This is the male adapter on top of a prosthetic foot; a receiver on the leg's tube grips it. Heights are from the flat top of the foot's dome.

- Head: 11.5 high, four faces 12 apart at the root, leaning outward by 15°. Nothing may stand above the dome's sphere (25 radius, flat top 23.4 across) beside it.
- Load: 136 N m, reversing at each step, and twist. The receiver's screws lift the head with up to 9.3 kN.
- Aluminium housing below: a recess 22.7 across and 3 deep; a bore of 16 H7, chamfered by 1 at its mouth, down to -25.8; a square socket 13 wide with 3.5 corners down to -30.8; then a hole for an M8 x 30 screw, whose head bears at -39.
- No play, ever; faces square to the foot.
- Wet, up to 50 °C. 1,500 a year.

The neck is narrowest just above the dome, where the rounded roots leave a square of about 13.5 mm with cut corners and a hole through it. If it carried all 136 N m, it would see about 380 MPa. Titanium grade 5 yields at 830 and doesn't rust. The piece is turned from bar, its faces and key are milled, and the shank is ground.

- The shank, 22 long, is ground to 16.050 to 16.061. In an H7 bore that is 0.032 to 0.061 tight, so the reversing load finds no play.
- A flange of 22.5, flush with the dome, stops the pressing and stays inside the sphere.
- A square of 12.88 at the lower end enters its socket over the last 4 mm of pressing and clocks the faces, which must be lined up from the start.
- The M8 screw engages 11 mm of thread. At 22 N m it pulls with 16 kN, against 9.3 of lift. The lowest 10 mm of the bore is free of thread, so the screw can stretch.
- The roots of the faces are rounded by 2.5 where the bending is greatest.

The model, in CadQuery:

```python
"""Pyramid."""

import math
import cadquery as cq

SEAT_D = 16
SOCKET_W = 13
PYRAMID_H, PYRAMID_ROOT, PYRAMID_LEAN, PYRAMID_ROOT_R = 11.5, 12, 15, 2.5  # above the dome; its faces would meet the flange this far apart
PYRAMID_ROOT_D, PYRAMID_HEAD_D, PYRAMID_TOP_D, PYRAMID_BEVEL, PYRAMID_BORE = 15.5, 20, 15, 1.2, 6.8
PYRAMID_FLANGE_D = 22.5  # it lies flush in the dome, inside the sphere on which the receiver tilts its 7 degrees
PYRAMID_FLANGE_T = 3
SHANK_L, SHANK_PRESS, SHANK_ROOT_R, SHANK_NOSE = 22, 0.05, 0.8, 1.5
KEY_L, KEY_PLAY, KEY_R = 5, 0.12, 3.8  # the square at its end clocks it
PYRAMID_SCREW_D = 8
PYRAMID_FREE_D, PYRAMID_FREE_L, PYRAMID_THREAD_L = 9, 10, 14  # the bore is first free of thread, so that the screw can stretch
LEAD = 0.4  # lead-in of bores and shaft ends
FAR = 100  # a cut that goes right through


def turned(profile):
    """A solid of revolution about z through (radius, z) points."""
    return cq.Workplane("XZ").polyline(profile).close().revolve(360, (0, 0, 0), (0, 1, 0))


def ring(radius, z):
    """Selects the circular edges about z at this height, up to this radius."""
    reach = radius + 0.1
    return cq.selectors.BoxSelector((-reach, -reach, z - 0.1), (reach, reach, z + 0.1), boundingbox=True)


SHANK_END = -PYRAMID_FLANGE_T - SHANK_L
KEY_W, KEY_END = SOCKET_W - KEY_PLAY, SHANK_END - KEY_L
THREAD_START = KEY_END + PYRAMID_FREE_L
SHANK_R = (SEAT_D + SHANK_PRESS) / 2


def shank_profile():
    """From its tapered nose up to the flange's rim."""
    return [(SHANK_R - 0.2, SHANK_END), (SHANK_R, SHANK_END + SHANK_NOSE), (SHANK_R, -PYRAMID_FLANGE_T), (PYRAMID_FLANGE_D / 2, -PYRAMID_FLANGE_T)]


def head_profile():
    """From the flange's rim up; z = 0 is the top of the dome."""
    return [(PYRAMID_FLANGE_D / 2, 0), (PYRAMID_ROOT_D / 2, 0), (PYRAMID_HEAD_D / 2, PYRAMID_H - PYRAMID_BEVEL), (PYRAMID_TOP_D / 2, PYRAMID_H)]


def pyramid_face():
    """What is cut from one side of the head."""
    high = 2 * PYRAMID_H
    return (
        cq.Workplane("XZ")
        .polyline([(PYRAMID_ROOT / 2, 0), (FAR, 0), (FAR, high), (PYRAMID_ROOT / 2 + high * math.tan(math.radians(PYRAMID_LEAN)), high)])
        .close()
        .extrude(FAR, both=True)
        .edges("<X")
        .fillet(PYRAMID_ROOT_R)
    )


def make_pyramid():
    free, thread, bore, thread_end = PYRAMID_FREE_D / 2, PYRAMID_SCREW_D / 2, PYRAMID_BORE / 2, THREAD_START + PYRAMID_THREAD_L
    body = (
        turned([(0, SHANK_END), *shank_profile(), *head_profile(), (0, PYRAMID_H)])
        .edges(ring(SHANK_R, -PYRAMID_FLANGE_T))
        .fillet(SHANK_ROOT_R)
        .edges(ring(PYRAMID_ROOT_D / 2, 0))
        .fillet(PYRAMID_ROOT_R)
    )
    key = (
        cq.Workplane("XY", origin=(0, 0, KEY_END))
        .rect(KEY_W, KEY_W)
        .extrude(KEY_L)
        .edges("|Z")
        .fillet(KEY_R)
        .faces("<Z")
        .edges()
        .chamfer(2 * LEAD)
    )
    pyramid = body.union(key)
    side = pyramid_face()
    for angle in (0, 90, 180, 270):
        pyramid = pyramid.cut(side.rotate((0, 0, 0), (0, 0, 1), angle))
    return pyramid.cut(turned([(0, KEY_END), (free, KEY_END), (free, THREAD_START), (thread, THREAD_START + 0.2), (thread, thread_end), (bore, thread_end),
                               (bore, PYRAMID_H - LEAD), (bore + LEAD, PYRAMID_H), (0, PYRAMID_H)]))


result = make_pyramid()
```
